Grippers and polishing heads of up to 7 kg bolt to this end piece of a robot arm, and are changed often. Its outer face follows ISO 9409-1-50-4-M6: a 63 mm pilot, a 31.5 mm recess, four M6 threads and a 6 mm dowel hole on a 50 mm circle. Behind it is a ring 96 mm across with a 76 mm bore, whose face lies 12 mm behind the tool face; it has eight M3 threads and a 3 mm dowel on an 86 mm circle, and an O-ring at the bore's edge. A circuit board hangs inside the bore on three M2.5 posts on a 49 mm circle. The joint twists with up to 36 N m. No dust or coolant may get through to the board. One per arm, 1,000 arms a year.

Tools come and go, so the M6 threads have to last: the part is turned from 7075, the strongest of the common aluminium grades, and polished. What they bear at each change is the screw's pull: tightened to 9 N m, about 9 / 0.2 / 0.006 = 7,500 N. Over 10 mm of thread, some 120 mm² in shear, that makes about 63 MPa, and 7075-T6 stands about 330. The joint's 36 N m adds 36 / 0.025 / 4 = 360 N across each screw, which friction holds: at 0.15 each screw grips with 1,125 N.

Sealing sets the thickness. Round the recess the part is 16 mm thick, 12 in front of the ring's face and a 4 mm spigot behind. The M6 holes carry 10 mm of thread and still end about 2.5 mm short of the back, so no hole leads to the board. The spigot centres the flange in the bore with 0.015 mm of play on the radius and closes the O-ring's groove.

The 63 mm pilot stands 7 mm high on a plate 5 mm thick and 96 mm across, in which eight countersunk M3 heads lie below the surface. Three blind M2.5 threads in the back take the board's posts.

The model, in CadQuery:

```python
"""Tool flange. Z runs out toward the tool: the tool face is at z = 78.4, the ring's face at 66.4 and the flange's back at 62.4."""

import math
import cadquery as cq


J7_SEAM, FLANGE_REACH = 54, 139  # from the axis of the joint before: to the last joint's seam, and to the tool face
BAND_W = 12
RUNNING_GAP = 0.6
FACE = -BAND_W / 2 - RUNNING_GAP  # that seam, from z = 0
SLIP = 0.015
LEAD_IN = 0.4
POST_TURN = 60
SMALL_BOARD = dict(name="small", r=28.5, post_r=24.5, amps=(4, 7), power="Wrist power", motor="Wrist motor", motor_r=25, bridge_r=15.5, bridge_pitch=(4.5, 5.5), sink=None)
TOOL_R = 48
TOOL_LEDGE_R = 38
TOOL_SCREW_R = 43
FLANGE_Z = FLANGE_REACH - J7_SEAM + FACE
FLANGE_PILOT_D, FLANGE_PILOT_H, FLANGE_RECESS_D, FLANGE_RECESS_H, FLANGE_PCD = 63, 7, 31.5, 6, 50  # ISO 9409-1-50-4-M6
FLANGE_PLATE_T, FLANGE_SPIGOT = 5, 4
TOOL_END = FLANGE_Z - FLANGE_PILOT_H - FLANGE_PLATE_T
METRIC = {2: (0.4, 2.4, 3.8, 1.5), 2.5: (0.45, 2.9, 4.5, 2), 3: (0.5, 3.4, 5.5, 2.5), 4: (0.7, 4.5, 7, 3), 5: (0.8, 5.5, 8.5, 4), 6: (1, 6.6, 10, 5), 8: (1.25, 9, 13, 6), 10: (1, 11, 16, 8)}  # M10 has the fine pitch
SUNK_HEAD, SUNK_BELOW = 2.24, 0.2  # ISO 10642
UP, DOWN = (0, 0, 1), (0, 0, -1)


def polar(r, angle, z=0):
    return (r * math.cos(math.radians(angle)), r * math.sin(math.radians(angle)), z)


def circle_of(r, count, z, start=0):
    return [polar(r, start + 360 * k / count, z) for k in range(count)]


def tapped(at, along, m, length):
    """A thread of that length, drilled two pitches deeper."""
    return drilled(at, along, round(m - METRIC[m][0], 2 if m < 3 else 1), length + 2 * METRIC[m][0], tap=m, tap_depth=length)


def sunk(at, along, m, length):
    return drilled(at, along, METRIC[m][1], length, sink=SUNK_HEAD * m + 2 * SUNK_BELOW)


def reamed(at, along, d, length):
    return drilled(at, along, d, length)


def chamfered(corners):
    """A closed outline of corners (r, z) or (r, z, chamfer), with the chamfers put in."""
    points = []
    for before, corner, after in zip(corners[-1:] + corners, corners, corners[1:] + corners[:1]):
        steps = [(other, corner[2] / math.dist(corner[:2], other[:2])) for other in (before, after)] if len(corner) > 2 else [(corner, 0)]
        points += [(corner[0] + (other[0] - corner[0]) * t, corner[1] + (other[1] - corner[1]) * t) for other, t in steps]
    return points


def turned(corners):
    """The outline, revolved about Z."""
    return cq.Workplane("XZ").polyline(chamfered(corners)).close().revolve(360, (0, 0), (0, 1))


def drilled(at, along, d, depth, tap=0, tap_depth=0, sink=0):
    """What the drill, tap or countersink takes away."""
    r = d / 2
    if sink:
        mouth = [(sink / 2 + 0.3, -0.3), (r, sink / 2 - r)]
    elif tap:
        mouth = [(tap / 2, -0.3), (tap / 2, tap_depth), (r, tap_depth)]
    else:
        mouth = [(r, -0.3)]
    cutter = turned([(0, -0.3), *mouth, (r, depth), (0, depth + 0.6 * r)])
    return cutter.val().moved(cq.Plane(origin=at, xDir=(1, 0, 0), normal=along).location)


def flange_screws(z):
    return circle_of(TOOL_SCREW_R, 8, z, 22.5)


def flange_dowel():
    return polar(TOOL_SCREW_R, 180, TOOL_END)


def tool_flange_section():
    inner, plate, floor, pilot = TOOL_END - FLANGE_SPIGOT, TOOL_END + FLANGE_PLATE_T, FLANGE_Z - FLANGE_RECESS_H, FLANGE_PILOT_D / 2 - 0.01
    return [(0, inner), (TOOL_LEDGE_R - SLIP, inner, LEAD_IN), (TOOL_LEDGE_R - SLIP, TOOL_END), (TOOL_R, TOOL_END, 0.3), (TOOL_R, plate, 0.6), (pilot, plate), (pilot, FLANGE_Z, 0.6), (FLANGE_RECESS_D / 2, FLANGE_Z, 0.6), (FLANGE_RECESS_D / 2, floor), (0, floor)]


def tool_posts(z):
    return circle_of(SMALL_BOARD["post_r"], 3, z, POST_TURN)


def tool_flange_holes():
    """ISO 9409-1-50-4-M6 with its dowel hole; the screws and the dowel to the tool ring; the posts of the tool board."""
    return [*(tapped(at, DOWN, 6, 10) for at in circle_of(FLANGE_PCD / 2, 4, FLANGE_Z, 45)), reamed(polar(FLANGE_PCD / 2, 0, FLANGE_Z), DOWN, 6, 8),
            *(sunk(at, DOWN, 3, FLANGE_PLATE_T + 0.5) for at in flange_screws(TOOL_END + FLANGE_PLATE_T)), *(tapped(at, UP, 2.5, 6) for at in tool_posts(TOOL_END - FLANGE_SPIGOT)), reamed(flange_dowel(), UP, 3, 2.4)]


flange = turned(tool_flange_section())
for hole in tool_flange_holes():
    flange = flange.cut(hole)

result = flange
```
